Everything on a robot's liner gripper hangs on this one member. The robot holds it at mid-length, which is the datum. On the face away from the robot it carries two strips for linear rails, each 36 mm wide and centred 92 mm to either side of the middle line. They run from −1,420 to 960 mm. A fixed jaw stands on the same face, centred at 1,340 mm on two supports 190 mm long and 50 mm wide, in line with the strips.

The liner puts 400 N on each jaw, and a jaw unit weighs about 20 kg. Cable clamps with M4 studs belong on one side face, at −420, 560 and 1,300 mm. Brackets and strips are joined on later. The gripper should stay light and is made 800 times a year.

Long, light and stiff in bending and twist means a closed tube. I saw it from S235 square hollow section, which welds readily.

The rail strips set its width. Their outer edges lie 92 + 18 = 110 mm from the middle, and a corner radius of 10 mm has to come after that, so 250 mm is enough and 230 is not. The fixed jaw's supports reach further, to 92 + 25 = 117 mm, and so stand 2 mm over the corner, which starts at 115. The face has fallen away by only 0.2 mm there, and the weld fills that. The fixed jaw's support ends at 1,435 mm. The beam reaches 1,445 mm each way, or 2,890 in all.

With a 5 mm wall it weighs about 110 kg. A loaded jaw at 1,340 mm and the beam's own weight bend it with 1.2 kN·m. That is 3 MPa, and the end sinks by less than 0.1 mm. The wall also gives an M4 thread seven turns, so the three clamp holes are tapped straight into it.

The model, in CadQuery:

```python
"""Beam. It runs along y, with its mid-length at y = 0. x leaves the robot: x = 0 is the face of its tool flange, 70 mm before the beam."""

import cadquery as cq

ADAPTER_THICK = 50
PAD_THICK = 20
BEAM_SIDE = 250
BEAM_WALL = 5
BEAM_LENGTH = 2890
BEAM_TOP = ADAPTER_THICK + PAD_THICK
BEAM_X = BEAM_TOP + BEAM_SIDE / 2
CLIP_SIZE = {"Beam clip": (12, 24, 4), "Lead clip": (6, 24, 4)}
CLIPS = {"Beam clip": [1300], "Lead clip": [-420, 560]}

bore = (
    cq.Workplane("XY", origin=(BEAM_X, 0, 0))
    .box(BEAM_SIDE - 2 * BEAM_WALL, BEAM_LENGTH, BEAM_SIDE - 2 * BEAM_WALL)
    .edges("|Y")
    .fillet(BEAM_WALL)
)
beam = (
    cq.Workplane("XY", origin=(BEAM_X, 0, 0))
    .box(BEAM_SIDE, BEAM_LENGTH, BEAM_SIDE)
    .edges("|Y")
    .fillet(2 * BEAM_WALL)
    .cut(bore)
)

for kind, places in CLIPS.items():
    holes = (
        cq.Workplane("XY", origin=(BEAM_X, 0, -BEAM_SIDE / 2))
        .pushPoints([(0, y) for y in places])
        .circle(CLIP_SIZE[kind][2] / 2)
        .extrude(14)
    )
    beam = beam.cut(holes)

result = beam
```
